A survey drone steers with two sloping tail panels. This shell closes the right panel on the side that faces the other panel. Measure outward from the panel's root and aft from the root's leading edge; mm.

- Surface: symmetric four-digit section, straight from the root (chord 295, thickness 29.5) to 562 out (leading edge 190, chord 105, thickness 13.6). Each half is thickened further in proportion to the distance behind the nose, by 1.1 at the trailing edge.
- The root rib's flange takes the first 2; a tip cap follows at 562.
- A servo's frame comes flush through the surface: 191 to 239 out, 119.5 to 176.5 aft, corner radius 6.
- A control surface, 14.5 to 546.5 out, turns about a line 252 aft; its nose radius is 5.6.
- Foam webs, at most 30 apart, back most of the inner 428.
- The air load on the panel is about 30 N; a spar carries the bending.
- Mass at the tail upsets the balance.
- Outdoor use; 150 a year.

Mass this far aft has to be balanced by more at the nose, so the shell is only 0.8 mm thick. The foam's 30 mm gaps are 38 times that, which keeps so thin a sheet from rippling early. The outer end has no foam, but little bending strain either. ASA tolerates weather, and vacuum forming suits a shallow half-section that opens fully toward its mould. It is painted.

Two openings are routed afterwards. The servo's opening follows the frame with 0.3 mm of clearance, so the frame can lie flush and the servo can be reached without opening the panel.

The recess for the control surface runs from 12 to 549 mm, 2.5 mm past each end. Its edge is 248 mm aft, 4 mm ahead of the hinge line. The shell thus covers the foremost 1.6 mm of the moving nose.

The model, in build123d:

```python
"""Right tail inner skin."""

import functools
import math
from build123d import *

BUTT = 0.085  # half the bond line where two formed shells meet
DRAIN_D = 4
TAIL_SPAN = 562
TAIL = ((0, 0, 295, 29.5, 0), (TAIL_SPAN, 190, 105, 13.6, 0))
TAIL_SKIN, TAIL_FLANGE = 0.8, 2
RUDDERVATOR = (13, 548)
RUDDERVATOR_HINGE = (252, 0)
TAIL_SERVO = (228, 156)
TAIL_PLUG_Y = 152
TAIL_DRAIN_XS = (14.5, 168)  # at the foot of the two bays that rain reaches along the servo's lead
SERVO = (33, 36, 15)
SERVO_OFFSET = -8
ARM_X = 4.5
ARM_T = 3
CUT = Mode.SUBTRACT


def point(place, *at):
    return (place * Pos(*at)).position


def about(middle, size):
    return middle - size / 2, middle + size / 2


def prism(face, plane, start, end):
    """A flat outline, laid on the plane and drawn along its normal from start to end."""
    return Solid.extrude(plane.offset(start) * face.faces()[0], plane.z_dir * (end - start))


def outline(corners):
    """A face from corners (x, y) or (x, y, radius)."""
    face = Face(Wire.make_polygon([c[:2] for c in corners]))
    for x, y, radius in (c for c in corners if len(c) == 3):
        face = face.fillet_2d(radius, [face.vertices().sort_by_distance((x, y, 0))[0]])
    return face if face.normal_at().Z > 0 else -face


def rounded(xs, ys, radius):
    return outline([(x, y, radius) for x, y in ((xs[0], ys[0]), (xs[1], ys[0]), (xs[1], ys[1]), (xs[0], ys[1]))])


def curve(points):
    return Edge.make_spline(points, parameters=list(range(len(points))))


def foil_row(rows, x):
    """Leading edge, chord, thickness and camber at x."""
    share = (x - rows[0][0]) / (rows[1][0] - rows[0][0])
    return [a + (b - a) * share for a, b in zip(rows[0][1:], rows[1][1:])]


def foil_point(row, t, inset=0.0, edge=1.1):
    """The point y + iz of a NACA four-digit section; t runs from -1 (lower trailing edge) round the nose to 1."""
    def point(t):
        nose, chord, thickness, camber = row
        s = t * t
        half = 5 * thickness * (0.2969 * abs(t) - 0.126 * s - 0.3516 * s ** 2 + 0.2843 * s ** 3 - 0.1036 * s ** 4) + edge * s
        return complex(nose + chord * s, camber * (1 - ((s - 0.4) / (0.4 if s < 0.4 else 0.6)) ** 2) + math.copysign(half, t))

    along = point(t + 1e-4) - point(t - 1e-4)
    return point(t) - 1j * inset * along / abs(along)


def skin_line(rows, x, side, inset):
    """Points of one surface at x, from the bond line at the nose to the trailing edge."""
    row = foil_row(rows, x)
    points = [foil_point(row, side * k / 20, inset) for k in range(21)]
    return [Vector(x, row[0] + inset, side * BUTT), *(Vector(x, p.real, p.imag) for p in points[1:-1]), Vector(x, row[0] + row[1], points[-1].imag)]


def skin(rows, x0, x1, side, wall):
    sections = [(curve(skin_line(rows, x, side, 0)), curve(skin_line(rows, x, side, wall))) for x in (x0, x1)]
    return Solid.make_loft([Wire([o, Edge.make_line(o @ 1, i @ 1), i.reversed(), Edge.make_line(i @ 0, o @ 0)]) for o, i in sections], ruled=True)


def flap_cutout(span, hinge, shroud):
    """Where a skin is cut back for a control surface; it shrouds the surface's nose to just ahead of the hinge."""
    return outline([(span[0] - 1, hinge[0] - shroud, 1.5), (span[1] + 1, hinge[0] - shroud, 1.5), (span[1] + 1, 400), (span[0] - 1, 400)])


def servo_plan(servo, margin):
    """The servo's bay in plan: case, lugs and arm."""
    return rounded((servo[0] - SERVO[0] - 2 - margin, servo[0] + 9 + margin), about(servo[1] + SERVO_OFFSET, SERVO[1] + 17 + 2 * margin), 4 + margin)


def arm_slot(servo):
    return rounded(about(servo[0] + ARM_X, ARM_T + 3), about(servo[1], 28), 2)


def tail_cutouts(side):
    flap = flap_cutout(RUDDERVATOR, RUDDERVATOR_HINGE, 4)
    if side > 0:
        return [flap, servo_plan(TAIL_SERVO, 2.3)]
    return [flap, arm_slot(TAIL_SERVO), *(Face(Wire.make_circle(DRAIN_D / 2, Plane((x, TAIL_PLUG_Y, 0)))) for x in TAIL_DRAIN_XS)]


@functools.cache
def tail_skin(side):
    with BuildPart() as shell:
        add(skin(TAIL, TAIL_FLANGE, TAIL_SPAN, side, TAIL_SKIN))
        add([prism(face, Plane.XY, -50, 50) for face in tail_cutouts(side)], mode=CUT)
    return shell.part


left = tail_skin(1)

with BuildPart() as right:
    add(left.mirror(Plane.YZ))

result = right.part
```
